Each of a shaker's three cranks turns in a pair of bearings, held by this part on a steel plate. Datum: the plate's underside, on the crank's axis; z up.

- Plate 6.35 mm thick, hole 41 mm; three M5 screws from below on a 56 mm circle. Two of the three housings must shift 0.5 mm each way before tightening.
- Two 6002-C3 bearings (15 × 32 × 9), 4 mm apart, the lower one starting at z 2.
- An 18 mm washer, or on one crank a 19 mm pulley hub, enters from below.
- The crank's web, 50 mm across, turns at z 29. A counterweight sweeps outside radius 32 from z 21 up.
- Load: 95 N radially at z 49, turning with the crank; 215 N down to 90 N up.
- Up to 65 °C, continuous running.
- 3,000 a year, three per machine.

The load turns with the crank, so the outer rings would creep in a loose seat. The seat is bored to 31.955 to 31.971 mm and grips the rings by 0.018 to 0.045 mm. At 65 °C aluminium has outgrown them by about 0.017 mm, and a little grip remains.

I turn it from 6061-T6 bar, with both seats in one bore from one chucking, so they are in line. Warmed to 120 °C the bore opens by about 0.075 mm, and the bearings drop in.

A 2 mm lip below holds the pair against the downward load; a circlip groove at z 24 holds it against the upward one. The lip's 28 mm bore lets washer or hub through. A 40 mm spigot leaves 0.5 mm all round in the plate's hole. The 68 mm flange is 9 mm thick to give the M5 threads length. Above it the body narrows to 42 mm and ends at z 28, clear of counterweight and web.

The part in OpenSCAD (millimetres):

```openscad
// Bearing housing.

$fn = 180;
eps = 0.01;

CHASSIS_T = 6.35;
MAIN_BEARING = [15, 32, 9];
CLIP_GROOVE = 33.7;
BORE_SLOT = 1.3;
HOUSING_D = 42;
HOUSING_H = 28;
HOUSING_LIP = 2;
SPIGOT_D = 40;
FLANGE_D = 68;
FLANGE_T = 9;
FLANGE_R = 28;
LEAD_IN = 0.4;
SPACER_BORE = 28;
SPACER_H = 4;
HOUSING_GRIP = 0.04;
STACK = 2 * MAIN_BEARING[2] + SPACER_H;

spigot = SPIGOT_D / 2;
seat = (MAIN_BEARING[1] - HOUSING_GRIP) / 2;
groove = CLIP_GROOVE / 2;
top = HOUSING_LIP + STACK;
flange = CHASSIS_T + FLANGE_T;

// A solid of revolution about z, from [radius, z] corners.
module revolved(outline) {
    rotate_extrude() polygon(outline);
}

module flange_holes() {
    for (a = [90, 210, 330])
        rotate([0, 0, a])
            translate([FLANGE_R, 0, CHASSIS_T - eps])
                cylinder(r = 2.5, h = FLANGE_T + 2 * eps);
}

module housing() {
    difference() {
        revolved([
            [SPACER_BORE / 2, 0],
            [spigot - 0.5, 0],
            [spigot, 0.5],
            [spigot, CHASSIS_T],
            [FLANGE_D / 2, CHASSIS_T],
            [FLANGE_D / 2, flange - 0.5],
            [FLANGE_D / 2 - 0.5, flange],
            [HOUSING_D / 2, flange],
            [HOUSING_D / 2, HOUSING_H - 0.5],
            [HOUSING_D / 2 - 0.5, HOUSING_H],
            [seat + LEAD_IN, HOUSING_H],
            [seat, HOUSING_H - LEAD_IN],
            [seat, top + BORE_SLOT],
            [groove, top + BORE_SLOT],
            [groove, top],
            [seat, top],
            [seat, HOUSING_LIP],
            [SPACER_BORE / 2, HOUSING_LIP]
        ]);
        flange_holes();
    }
}

housing();
```
